- Job: one of two cheeks that hold the fixed end of a linear actuator, which lifts the squeegee of a scrubbing robot.
- Datum: the actuator's pin, 10 mm in diameter, lying across the robot.
- The cheeks stand 21 mm apart, one on each side of the actuator's 20 mm eye. The pin has 34.5 mm between head and clip.
- They join the rear face of a 50.8 mm square steel tube, 28.2 mm ahead of the pin. The tube's middle is 3.4 mm above the pin.
- The actuator runs to the rear and about 10° down. Its gearbox starts 15 mm from the pin's axis and is wider than the gap.
- Load: 1,200 N peak pull, shared by two cheeks.
- Splashed from below; 600 needed yearly.

Each cheek takes 600 N, almost straight away from the tube, so a short flat tab is enough. It is laser-cut from S235 and welded edge-on to the tube.

The pin sets the thickness. Two 6.35 mm cheeks and the 21 mm gap make 33.7 mm, which leaves 0.8 mm of play under the clip.

The gearbox sets the head. A 12 mm radius round the pin stays 3 mm clear of it at any angle, and still leaves 6.9 mm of steel beside the hole. The net section there is 13.8 × 6.35 mm, so 600 N gives 7 MPa.

The tab keeps the head's 24 mm height back to the tube, where it lands on the flat of the face and clear of the rounded corners.

The hole is 10.2 mm, drilled through both cheeks after welding, so the pin slides in without forcing.

The model, in build123d:

```python
"""Squeegee anchor."""

import math
from build123d import *

PLATE = 6.35
PIN_HOLE = 10.2
RAIL = 50.8
RAIL_Y = (-930, 175)
CROSS_Y = [RAIL_Y[0] + RAIL / 2, -745, -350, -200, RAIL_Y[1] - RAIL / 2]
ACTUATOR_L = 250  # between pins, as it stands
YOKE_PIN = (100, 220)
YOKE_ANCHOR_Z = 262
YOKE_ANCHOR = (YOKE_PIN[0] - math.sqrt(ACTUATOR_L**2 - (YOKE_ANCHOR_Z - YOKE_PIN[1]) ** 2), YOKE_ANCHOR_Z)

with BuildPart() as anchor:
    with BuildSketch():
        Circle(12)
        Rectangle(YOKE_ANCHOR[0] - CROSS_Y[3] - RAIL / 2, 24, align=(Align.MAX, Align.CENTER))
        Circle(PIN_HOLE / 2, mode=Mode.SUBTRACT)
    extrude(amount=PLATE)

result = anchor.part
```
